A floor-cleaning robot has its electronics behind the front half of its middle tier. This part covers them. Positions are from the robot's vertical axis and the floor.

- It continues the rear cover's skin, whose full outline is 556 × 516 mm (corner radius 153) at height 208, 512 × 476 (142) at 350 and 452 × 422 (130) at 497. It begins 1 mm ahead of the axis and 216 mm up.
- It comes off straight forward once two M4 screws are out, 50 mm ahead and 190 to each side. They pass down through a 3 mm gap between a deck, top at 494, and the band above.
- On that deck stand cable edgings 41 mm across, 137 ahead and 152 to each side.
- Fan exhaust from a 25 mm hose leaves at the middle, 452 up. The muffler's mouth, 90 × 46 mm, ends 6.3 mm behind the skin; 5 mm foam seals it.
- 1,000 a year.

The cover must look like one piece with the rear, slide off forward and let air out. A double-curved shell at 1,000 a year is an injection moulding; PC-ABS takes knocks. The walls lean in by about 7 degrees or more, so the core draws without added draft.

The wall is 3 mm. That leaves 3.3 mm between it and the muffler's mouth, and squeezes the 5 mm foam by a third. At the top the wall turns inward as a 3 mm flange, which fills the gap between deck and band. The flange's inner edge runs 200 mm ahead of the axis and 182 beside it, with a corner radius of 100, so it passes round the cable edgings and is open to the rear for sliding off. The two screw holes are 5.2 mm for M4, because a moulding this large varies in its shrinkage.

Five louvres of 74 × 4 mm give 1,480 mm², three times the hose's area, and lie within the muffler's mouth. A side core makes them.

The model, in CadQuery:

```python
"""Front cover. Its flange slides out forward between head deck and band, and lays the electrics bare."""

import cadquery as cq

SIDES = (-1, 1)
COVER_HOLE = 5.2  # for M4 in the large mouldings, whose shrinkage scatters by 1.15 between the furthest screws


def both(*points):
    """The points and their images in the robot's middle plane."""
    return [(x, side * y) for x, y in points for side in SIDES]


WALL = 3
MIDDLE = ((208, 556, 516, 153), (350, 512, 476, 142), (497, 452, 422, 130))
SLOT_REAR, SLOT_FRONT = 208, 216
SEAM = 2
NECK_Z = MIDDLE[-1][0]
LOUVRE_ZS = range(436, 469, 8)
LOUVRE = (74, 4)
WELL_X = 200
WELL_Y = 182
WELL_R = 100
HEAD_SCREWS = both((-50, 190), (50, 190), (179, 161), (209, 22))  # the first pair frees the front cover; the others lie behind the axis, outside it


def plan(skin, z, inset=0):
    """Length, width and corner radius of a tier at height z, so far inside its skin."""
    sizes = [0, 0, 0]
    for row in skin:
        share = 1
        for other in skin:
            share *= 1 if other is row else (z - other[0]) / (row[0] - other[0])
        sizes = [s + share * v for s, v in zip(sizes, row[1:])]
    return sizes[0] - 2 * inset, sizes[1] - 2 * inset, sizes[2] - inset


def rounded(length, width, radius):
    """A rectangle with rounded corners."""
    return cq.Sketch().rect(length, width).vertices().fillet(radius)


def tier(skin, z0, z1, inset=0):
    """The solid within a tier's skin from z0 to z1."""
    sections = []
    for k in range(len(skin)):
        z = z0 + k / (len(skin) - 1) * (z1 - z0)
        sections.append(rounded(*plan(skin, z, inset)).moved(cq.Location(cq.Vector(0, 0, z))))
    return cq.Workplane("XY").placeSketch(*sections).loft()


def window(size, radius, plane, reach=3, depth=6):
    """A window through a wall, widening outward as its side core does; the plane's normal points out."""
    return (
        cq.Workplane(plane)
        .workplane(offset=-depth)
        .placeSketch(rounded(*size, radius))
        .extrude(depth + reach, taper=-1)
    )


def middle_shell():
    core = tier(MIDDLE, SLOT_REAR - 2, NECK_Z - WALL, WALL).faces(">Z").edges().fillet(WALL / 2)
    neck = cq.Workplane("XY", origin=(0, 0, NECK_Z))
    well = neck.placeSketch(rounded(2 * WELL_X, 2 * WELL_Y, WELL_R)).extrude(-WALL)
    holes = (
        cq.Workplane("XY", origin=(0, 0, NECK_Z))
        .pushPoints(HEAD_SCREWS)
        .circle(COVER_HOLE / 2)
        .extrude(-WALL)
    )
    return tier(MIDDLE, SLOT_REAR, NECK_Z).cut(core).cut(well).cut(holes)


def cover_side():
    """What the front cover takes of the shell, seen from the side. The lower edge is higher toward the front, where a lidar looks out beneath it."""
    outline = [(-400, SLOT_FRONT), (-SEAM / 2, SLOT_FRONT), (-SEAM / 2, 520), (-400, 520)]
    return cq.Workplane("XZ").polyline(outline).close().extrude(400, both=True)


def louvres(reach=8):
    return [
        window(
            LOUVRE,
            1.5,
            cq.Plane(origin=(-plan(MIDDLE, z)[0] / 2, 0, z), xDir=(0, -1, 0), normal=(-1, 0, 0)),
            reach,
        )
        for z in LOUVRE_ZS
    ]


result = middle_shell().intersect(cover_side())
for louvre in louvres():
    result = result.cut(louvre)
```
